A crank and gas spring at the end of a tilting table need a cover against flood coolant and chips. This part forms its top, front and rear; a separate floor, side plate and end plate close it.

Datum: the mill's table, under the tilt axis, at the housing's end face. The axis is 393.7 mm high.
- Adjoining hood: 168.5 mm outside radius about the axis, with a straight front.
- End plate: 96 mm from the housing.
- Floor: meets the front wall at 148 mm height and the rear wall at 20.
- Crank: sweeps 100 mm round the axis.
- Spring: lower pivot 255 mm behind the axis, 52 high, with a 36 mm eye. Its 40 mm tube leans 26 to 47.5° from vertical, toward the axis.
- Cable box on the rear: 68 wide, 90 high, top at 390, middle 44 mm from the housing. It needs a 34 mm cable hole at 355 and M4 screws 26 mm to each side at 383 and 18.5 at 315.
- Reach behind the axis: 350 mm at most.
- Yearly: 50.

One strip of 1.52 mm stainless sheet, about 1,180 × 96 mm, makes all three walls, so there is no seam on top where coolant lands. It is cut by laser. The arch is rolled first, to 167 mm inside, flush with the adjoining hood; then the tail is bent.

The rear wall stays upright down to 300 mm, which gives the 90 mm cable box a flat seat. From there it slopes out to 297 mm behind the axis at 76 mm height, then drops to the floor. The slope follows the spring: at its steepest, 26° from vertical, the 40 mm tube passes the upper bend with about 9 mm to spare. At the foot, 295.5 - 255 - 18 = 22.5 mm remain behind the eye.

The box gets its 34 mm cable hole and four 4.5 mm screw holes. Cut edges are broken by 0.3 mm, since hands meet them, and brushed with the face.

The model, in FreeCAD:

```python
"""Balance hood.

The origin is on the mill's table, under the tilt axis at the middle of the tilting table. The housing's end face is at
x = -668 and the hood runs from there toward -x; +y is the rear.
"""

import math

import FreeCAD as App
import Part
from FreeCAD import Vector

AXIS_Z = 393.7
HALF_W = 167  # half the width of base, housings and cradle, and the radius of the housings' tops
SHEET, SHEET_BREAK = 1.52, 0.3  # the stainless covers; their cut edges are brushed off
BEND_R = 2
BASE_X = 668
HOOD_R = HALF_W + SHEET
BALANCE_X, BALANCE_Z, TAIL_Y, TAIL_TOP, TAIL_KNEE, TAIL_Z = 764, 148, 297, 300, 76, 20
SCALE_BOX_X, SCALE_BOX_TOP = -712, 390
JUNCTION_MOUNTS = [(-26, -7), (26, -7), (-18.5, -75), (18.5, -75)]
CABLE_WAY = (0, -35, 34)
CLEAR = {3: 3.4, 4: 4.5, 5: 5.5, 6: 6.6, 8: 9, 10: 11, 12: 13.5, 16: 17.5}
REAR = Vector(0, 1, 0)


def bend(before, corner, after, radius):
    """Start, middle and end of the arc that rounds a corner."""
    u = (before - corner).normalize()
    v = (after - corner).normalize()
    half = u.getAngle(v) / 2
    run = radius / math.tan(half)
    inward = (u + v).normalize()
    return corner + u * run, corner + inward * (radius / math.sin(half) - radius), corner + v * run


def balance_outline(inset):
    """Arch with a tail over the gas spring, open at the floor; in (y, z)."""
    def at(y, z):
        return Vector(-BALANCE_X, y, z)

    r = HOOD_R - inset
    slope = math.atan2(TAIL_Y - HOOD_R, TAIL_TOP - TAIL_KNEE)
    drop = inset * math.tan(slope / 2)
    front, left, right = at(-r, BALANCE_Z), at(-r, AXIS_Z), at(r, AXIS_Z)
    top = at(r, TAIL_TOP - drop)
    knee = at(TAIL_Y - inset, TAIL_KNEE - drop)
    tail = at(TAIL_Y - inset, TAIL_Z)
    upper = bend(right, top, knee, BEND_R + inset)
    lower = bend(top, knee, tail, BEND_R + SHEET - inset)
    curves = [
        Part.LineSegment(front, left),
        Part.Arc(left, at(0, AXIS_Z + r), right),
        Part.LineSegment(right, upper[0]),
        Part.Arc(*upper),
        Part.LineSegment(upper[2], lower[0]),
        Part.Arc(*lower),
        Part.LineSegment(lower[2], tail),
    ]
    return [c.toShape() for c in curves], front, tail


def balance_wall():
    """The sheet round the counterbalance, without its floor."""
    outer, outer_front, outer_tail = balance_outline(0)
    inner, inner_front, inner_tail = balance_outline(SHEET)
    edges = outer + [Part.makeLine(outer_tail, inner_tail)] + inner[::-1] + [Part.makeLine(inner_front, outer_front)]
    return Part.Face(Part.Wire(edges)).extrude(Vector(BALANCE_X - BASE_X, 0, 0))


def break_edges(cover, size=SHEET_BREAK):
    """Both edges of a sheet's cut outline."""
    def on_cut(e):
        c = e.CenterOfMass
        at_side = min(abs(c.x + BALANCE_X), abs(c.x + BASE_X)) < 0.001
        at_floor = min(abs(c.z - BALANCE_Z), abs(c.z - TAIL_Z)) < 0.001
        return (at_side or at_floor) and abs(e.Length - SHEET) > 0.001

    return cover.makeChamfer(size, [e for e in cover.Edges if on_cut(e)])


def junction_hole(x, z, d):
    """A hole through the rear wall, placed from the top centre of the scale's box as seen from behind."""
    return Part.makeCylinder(d / 2, SHEET + 2, Vector(SCALE_BOX_X - x, HALF_W - 1, SCALE_BOX_TOP + z), REAR)


hood = break_edges(balance_wall())
holes = [junction_hole(x, z, CLEAR[4]) for x, z in JUNCTION_MOUNTS]
holes.append(junction_hole(*CABLE_WAY))
hood = hood.cut(holes)

result = hood
Part.show(result)
```
